- Eight per robot, 24,000 a year: each carries one side of a serving shelf on a pillar's upright.
- Datum: upright's face, below the middle of its screw pair, at the height of the shelf's surface; y toward the shelf, z up.
- Upright: M5 threads at x = ±15, z = 8; seats for 3 mm pins at x = ±15, z = 0.
- Shelf carrier: side face at y = 9.6, up to z = 15; underside at z = -6. Its 6 mm holes, for M5 bolts from above, lie at x = ±22.5, y = 28.6. It is lowered into place from above, between two brackets.
- Load: 61 N down, and 12 N m of tilt on the top shelf, where the weight lies far ahead of the pillar.
- Keep above z = -25, for dishes on the shelf below.
- Spills, wiping.

At 24,000 a year, with one section that stays the same along its length, extrusion wins: the die pays back quickly, and what remains is sawing, drilling, reaming and tapping. Aluminium 6063-T6 suits it, and anodising stands up to wiping.

The section is an L, 62 mm long. Its back is 9.2 thick, which leaves the carrier 0.4 mm of play, and its top edge is bevelled to lead the carrier in. A groove 3.2 deep sinks the 2.75 mm screw heads, so the carrier passes them.

The ledge sets the shelf's height and is 9 mm thick. That gives the M5 bolts nearly two diameters of thread. Tilt pulls one bolt with 12 / 0.045 = 267 N; with the weight, 19 mm out from the back, the ledge sees about 14 MPa over half its length.

Two pins, 30 mm apart, level the bracket before its screws are tightened.

The part in build123d (millimetres):

```python
"""Tray bracket."""

import math
from build123d import *

SIDES = (-1, 1)  # signs: the groove's lower and upper edge, and the two bolts along x
Z = Vector(0, 0, 1)
WALL = 3  # the shelf's moulded floor; it lies on the carrier, whose sheet is MEDIUM thick
MEDIUM = 3.04
CLEAR = {3: 3.4, 4: 4.5, 5: 5.5, 6: 6.6, 8: 9}
TRAY_W = 404
RAIL_TOP = 16
RAIL_HOLE_Z = 8
UPRIGHT_STEP = 45
BOLT_HALF = 15
TRAY_BRACKET, LEDGE = (62, 9.2, 18.5), (26, 9)  # length, thickness and depth below the tray; reach and thickness of the ledge that carries the carrier
TRAY_BOLT_HALF = UPRIGHT_STEP / 2
TRAY_BOLT_Y = 183
RAIL_PLAY = 0.4
BRACKET_PIN, BRACKET_PIN_DROP, BRACKET_GROOVE = (3, 12), 8, (10.2, 3.2)  # two pins level each tray bracket; its screws' heads lie in a groove
UPRIGHT_Y = TRAY_W / 2 + RAIL_PLAY + TRAY_BRACKET[1]


def turns(corners, inset=0):
    """Each corner (u, v, radius) of a polygon, moved in by inset: start of its arc, apex, end, and the angle turned."""
    points = [Vector(c[0], c[1]) for c in corners]
    hand = math.copysign(1, sum(a.cross(b).Z for a, b in zip(points, points[1:] + points[:1])))
    for k, (point, corner) in enumerate(zip(points, corners)):
        come, go = (point - points[k - 1]).normalized(), (points[(k + 1) % len(points)] - point).normalized()
        angle = math.atan2(come.cross(go).Z, come.dot(go)) * hand
        apex = point + Z.cross(come + go) * (hand * inset / (1 + come.dot(go)))
        radius = max(corner[2] - inset * math.copysign(1, angle), 0.8) if corner[2:] and corner[2] else 0
        leg = radius * math.tan(abs(angle) / 2)
        yield apex - come * leg, apex, apex + go * leg, abs(angle)


def rounded(corners, inset=0):
    """A flat face through corners (u, v) or (u, v, radius)."""
    arcs, edges = list(turns(corners, inset)), []
    for (start, apex, end, _), following in zip(arcs, arcs[1:] + arcs[:1]):
        if (end - start).length > 1e-6:
            edges.append(Edge.make_tangent_arc(start, apex - start, end))
        edges.append(Edge.make_line(end, following[0]))
    face = Face(Wire(edges))
    return face if face.normal_at().Z > 0 else -face


def tray_bracket_section():
    """From the upright's face inward: a lead-in at the top, and a ledge that sets the tray's height and level."""
    thick, seat = TRAY_BRACKET[1], -WALL - MEDIUM
    reach, under, heel = thick + LEDGE[0], seat - LEDGE[1], -TRAY_BRACKET[2]
    floor, (low, high) = thick - BRACKET_GROOVE[1], [RAIL_HOLE_Z + a * BRACKET_GROOVE[0] / 2 for a in SIDES]
    return rounded([(0, heel, 0.5), (thick, heel, 1), (thick, under, 2), (reach, under, 2), (reach, seat, 1), (thick, seat, 2), (thick, low, 0.8), (floor, low), (floor, high),
                    (thick, high, 0.8), (thick, RAIL_TOP - 1.5), (thick - 1.2, RAIL_TOP, 1), (0, RAIL_TOP, 0.5)])


with BuildPart() as bracket:
    extrude(Plane.YZ * tray_bracket_section(), TRAY_BRACKET[0] / 2, both=True)
    for d, z in ((CLEAR[5], RAIL_HOLE_Z), (BRACKET_PIN[0], RAIL_HOLE_Z - BRACKET_PIN_DROP)):
        with Locations(Plane.XZ), Locations((0, z)), GridLocations(2 * BOLT_HALF, 0, 2, 1):
            Hole(d / 2)
    with Locations([(a * TRAY_BOLT_HALF, UPRIGHT_Y - TRAY_BOLT_Y) for a in SIDES]):
        Hole(5 / 2)

result = bracket.part
```
